Where a robot joint's cable tube ends just short of a fixed circuit board, a guide must steady the tube's free end and keep six wires of up to 1.8 mm off the edges of tube and board. Measured from the board's underside toward the tube, the tube ends at 3 mm and is bored to 16.25 mm for a depth of 7 mm; the board is 1.6 mm thick with an 18 mm hole, and sensors under it begin 14 mm from the axis. The tube turns at up to 30 rpm, a full turn each way, in dry air inside the sealed joint, and 12,000 guides are needed a year.

The tube turns against this piece without grease and the wires twist in it, so it should be slippery and have no sharp edge. PA6 is slippery, and at this number it is injection moulded, so its edges can be rounded in the mould.

It is fixed in the board and not in the tube, so the wires leave it standing still. A 17.9 mm spigot is glued into the 18 mm hole and ends flush with the board's far face. A 20 mm collar bears on the underside, well inside the sensors.

The nose enters the tube by 6 mm. It is 16 mm at its root, 0.25 mm under the tube's bore, and slightly less at its tip for draft. That play steadies the tube without pinching it, and the collar stays 0.5 mm off the tube's end.

The wire bore is 13.5 mm, widening a little toward the tube, and a 1 mm radius rounds its mouth where the wires bend over onto the board.

The bore's other edge, at the nose's tip, has a 0.5 mm radius, because the twisting wires would chafe on a square one. The wall there is 1.07 mm, which leaves room for that beside the 0.3 mm chamfer outside.

The part in CadQuery (millimetres):

```python
"""Large tube guide. It steadies the cable tube's free end, and keeps the wires off the edges of tube and board.

z runs from the joint housing's mouth toward the board, whose underside lies at z = 112; the tube ends at z = 109.
"""

import math
import cadquery as cq

GAP = 0.5  # between a housing's mouth and the rim that it turns against
WIDE_BOND = 0.1  # glue line in a link tube or a routed hole
DRAFT = 1
LEAST_DRAFT = 0.6
back, plate = 76, 6  # rear face of the stator ring, and the bearing plate on it
tube_bore, guide_bore = 16, 13.5
board_hole = 18
BOARD_POST = 30
BOARD = 1.6
OUTPUT_RING = (22, 27)
GUIDE_DEPTH = 6
GUIDE_ROUND = 1
GUIDE_TIP_ROUND = 0.5  # at the nose's tip, where the wires twist
deck = back + plate  # outer face of the rear plate
board_at = deck + BOARD_POST


def lean(depth, degrees=DRAFT):
    """What draft takes off a width over that depth."""
    return 2 * depth * math.tan(math.radians(degrees))


spigot, collar = board_hole - WIDE_BOND, board_hole + 2
top, shoulder, nose = board_at + BOARD, deck + OUTPUT_RING[1] + GAP, deck + OUTPUT_RING[1] - GUIDE_DEPTH

inner = cq.selectors.RadiusNthSelector(0)
outer = cq.selectors.RadiusNthSelector(-1)

guide = (
    cq.Workplane("XZ")
    .polyline([
        ((guide_bore + lean(top - nose, LEAST_DRAFT)) / 2, nose),
        ((tube_bore - lean(shoulder - nose, LEAST_DRAFT)) / 2, nose),
        (tube_bore / 2, shoulder),
        ((collar - lean(board_at - shoulder)) / 2, shoulder),
        (collar / 2, board_at),
        (spigot / 2, board_at),
        (spigot / 2, top),
        (guide_bore / 2, top),
    ])
    .close()
    .revolve(360, (0, 0, 0), (0, 1, 0))
)
guide = guide.faces("<Z").edges(inner).fillet(GUIDE_TIP_ROUND)
guide = guide.faces("<Z").edges(outer).chamfer(0.3)
guide = guide.faces(">Z").edges(inner).fillet(GUIDE_ROUND)
guide = guide.faces(">Z").edges(outer).chamfer(0.3)

result = guide
```
